A stacker crane carries its electrical cabinet on board. The top of the cabinet must close it against dust, support a braking resistor and steady the cabinet against the mast.

Positions are from the middle of the top, with y towards the back:
- The cabinet's walls are thin welded sheet steel, 800 × 480 mm outside. The front is the door opening, with a sill 22 mm high under the top's edge.
- The resistor weighs 28 kg and gets hot. Its four M6 screws are at x = ±300, y = ±208.
- Its two 9 mm cables come down at (120, −20), through a bought grommet for a 50 mm hole.
- Two stays to the mast lie above the top. Each takes two M6 screws from below, at x = ±385, y = −160 and 140.
- On a buffer hit the 0.4 t cabinet pulls on the stays with about 0.5 kN.
- 40 a year.

A flat sheet is enough, because every load comes in close to a wall or to the sill over the door. The resistor's screws are 32 mm from the front and back edges, and the stays' screws 15 mm from the sides. The resistor's own case spans the middle, from one row of screws to the other.

It is DC01, 800 × 480 × 3.04 mm, laser cut with all its holes in one go and welded on top of the walls. Lying over them, it needs no folded rim, and the seam runs round the outside where it can be made tight.

Eight 6.6 mm holes give the M6 screws some play against welding distortion. The 0.5 kN from a buffer hit is only 125 N for each of the four stay screws. The 50 mm cable hole takes the grommet, which keeps the cables off its edge but does not keep dust out: its bore is 46 mm wide, for two cables of 9 mm. Before the cabinet is wired, it must be changed for a membrane grommet for the same hole, pierced to fit tightly round each cable. The outer edges are broken for the fitters' hands.

CAD program (build123d, mm):

```python
"""Cabinet roof."""

from build123d import *

T3 = 3.04
CLEAR = {4.2: 4.5, 5: 5.5, 6: 6.6, 8: 9, 10: 11, 12: 13.5, 16: 17.5, 20: 22, 24: 26}  # clearance holes, ISO 273
WIDE_HOLE = 50
CAB_W = 800
CAB_Y = -700
CAB_BACK = -200
DOOR_D = 20
CAB_FRONT = CAB_Y + DOOR_D
CAB_D = CAB_BACK - CAB_FRONT
CAB_MID = (CAB_BACK + CAB_FRONT) / 2
STAY_BOLT_Y = (-600, -300)
STAY_X = CAB_W / 2 - 15
RESISTOR_SCREWS = [(x, y) for x in (-300, 300) for y in (-208, 208)]
ROOF_HOLE = (120, -20)
Z = Vector(0, 0, 1)
CUT = Mode.SUBTRACT


def both(size):
    return (-size, size)


def block(x, y, z, mode=Mode.ADD):
    """A box; each size is (from, to), or a width about the origin."""
    spans = [s if isinstance(s, tuple) else both(s / 2) for s in (x, y, z)]
    with Locations(tuple(sum(s) / 2 for s in spans)):
        Box(*[abs(b - a) for a, b in spans], mode=mode)


def bosses(diameter, points, way, length, mode=Mode.ADD):
    with Locations(*[Plane(origin=p, z_dir=way) for p in points]):
        Cylinder(diameter / 2, length, align=(Align.CENTER, Align.CENTER, Align.MIN), mode=mode)


def holes(diameter, points, way, depth):
    bosses(diameter, points, way, depth, CUT)


with BuildPart() as p:
    block(CAB_W, CAB_D, (0, T3))
    holes(CLEAR[6], [(x, y - CAB_MID) for x in both(STAY_X) for y in STAY_BOLT_Y], Z, T3)
    holes(CLEAR[6], RESISTOR_SCREWS, Z, T3)
    holes(WIDE_HOLE, [ROOF_HOLE], Z, T3)

result = p.part
```
